Eight sheet-aluminium blades have to be joined to the fan shaft; that is this part's job. Quantity: 200 a year.

Datum is the face of a spacer on the 25 mm shaft. A washer and nut clamp the hub 75 mm further on. The shaft has a key 8 mm wide and 45 mm long that stands 3 mm out of it, centred 35 mm from the datum. The blades join it at a radius of 100 mm, centred 37 mm from the datum. Their roots are 70 mm long and stand at 14° to the plane of rotation.

The fan runs at 2,000 rpm. Each blade pulls outward with 2.15 kN, and peak torque is 27 N m. Guard spokes pass 12 mm before the datum, from a radius of 46 mm outward. The finished impeller must be balanced to G6.3, with no metal ground off the blades.

A356 casts well and welds to aluminium blades, so I make the hub as a sand casting: a boss, a 10 mm web and a rim. A solid disc would only add weight on an overhung shaft.

The rim is 72 mm wide and 10 mm thick at the web, thinning toward its ends as draft. Eight pulls of 2.15 kN stretch it with 8 × 2.15 / 2π = 2.7 kN, about 4 MPa over 640 mm². The key bears 27 / 0.0125 = 2.2 kN on some 37 × 3 mm, or 20 MPa, which the aluminium takes.

The boss is cast solid under a riser, which feeds the casting, then bored to 25 mm and broached. Twelve 6 mm holes on a 156 mm circle go through the web. Screws and washers in them balance the impeller after welding.

The model, in CadQuery:

```python
"""Impeller hub. The spacer's face, the brief's datum, lies at z = 103; z runs toward the nut."""

import cadquery as cq
from math import dist

IMPELLER_Z = 140
IMPELLER_R = 100


def chamfered(profile):
    """The points of a turned profile whose corners are (r, z) or (r, z, chamfer)."""
    points = []
    for before, corner, after in zip(profile[-1:] + profile, profile, profile[1:] + profile[:1]):
        if len(corner) == 2:
            points.append(corner)
        else:
            points += [tuple(c + (n - c) * corner[2] / dist(corner[:2], other[:2]) for c, n in zip(corner[:2], other)) for other in (before, after)]
    return points


KEYS = {10: (8, 5, 3.3, 63), 8: (7, 4, 3.3, 45)}  # DIN 6885 A by width: height, depth in the shaft and in the hub, length


def keyway(width, bore_d, z0, z1):
    floor = bore_d / 2 + KEYS[width][2]
    return cq.Workplane("XY", origin=(0, 0, z0)).box(floor, width, z1 - z0, centered=(False, True, False))


FAN_SHAFT_D = 25
FAN_HUB_START = 103
FAN_HUB_END = 178
SEAT_R = FAN_SHAFT_D / 2
IMPELLER_HUB = [(SEAT_R, FAN_HUB_START, 0.8), (27, FAN_HUB_START), (29, IMPELLER_Z - 5, 4), (IMPELLER_R - 10, IMPELLER_Z - 5, 4), (IMPELLER_R - 8.5, IMPELLER_Z - 36),
                (IMPELLER_R - 0.8, IMPELLER_Z - 36), (IMPELLER_R, IMPELLER_Z), (IMPELLER_R - 0.8, IMPELLER_Z + 36), (IMPELLER_R - 8.5, IMPELLER_Z + 36), (IMPELLER_R - 10, IMPELLER_Z + 5, 4),
                (29, IMPELLER_Z + 5, 4), (28, FAN_HUB_END), (SEAT_R, FAN_HUB_END, 0.8)]

# the welded impeller is balanced to G6.3 (120 g mm) with screws and washers in these
balance_holes = (
    cq.Workplane("XY", origin=(0, 0, FAN_HUB_START))
    .polarArray(156 / 2, 15, 360, 12)
    .circle(6 / 2)
    .extrude(FAN_HUB_END - FAN_HUB_START)
)

result = (
    cq.Workplane("XZ")
    .polyline(chamfered(IMPELLER_HUB))
    .close()
    .revolve(360, (0, 0, 0), (0, 1, 0))
    .cut(keyway(8, FAN_SHAFT_D, FAN_HUB_START, FAN_HUB_END))
    .cut(balance_holes)
)
```
